This short pipe is the side arm of a vacuum tee. It leads from the tee's straight run to a flange.

- The run is a 304 tube, 25.4 mm outside and 1.6 mm thick, with a 20 mm hole in its side.
- The arm leaves the run at right angles, centred on the hole.
- The flange has a socket 25.5 mm in diameter and 5 mm deep. The socket's floor is 28.8 mm from the run's axis.
- Both joints are permanent and vacuum tight.
- The bore must not be narrower than the run's hole.
- Load: 1 bar from outside, and light pulls from a hose.
- Solvent vapour may pass through.
- 300 a year.

Since the socket fits a 25.4 mm tube, I use the same 304 tube as the run, with a 1.6 mm wall. Its 22.2 mm bore is wider than the run's 20 mm hole. Equal walls also make the TIG weld between the two tubes easier to control.

One end is sawn square and goes into the flange's socket. The other is coped with a 25.4 mm cutter, so it lies on the run all round and the weld needs no filling.

A full cope between tubes of equal size would end in two thin, sharp tips level with the run's axis. Those would burn away in welding. I saw the piece to 24.8 mm, so the tips stop 4 mm short of the axis and keep a blunt edge. At the cope's lowest point, 16.1 mm of tube remains, of which 5 mm sits in the socket.

The model, in CadQuery:

```python
"""Tee branch. Coped to the run, whose axis is the y axis."""

import cadquery as cq

SOCKET_L = 5
KF_L = 12.7
KF_SEAT = KF_L - SOCKET_L  # from a weld flange's face to the tube's end
PORT_D = 25.4
PORT_WALL = 1.6
TEE_DROP = 36.5

run = cq.Workplane("XZ").circle(PORT_D / 2).extrude(PORT_D, both=True)

tube = (
    cq.Workplane("XY", origin=(0, 0, KF_SEAT - TEE_DROP))
    .circle(PORT_D / 2)
    .circle(PORT_D / 2 - PORT_WALL)
    .extrude(TEE_DROP - KF_SEAT - 4)
    .cut(run)
)

result = tube
```
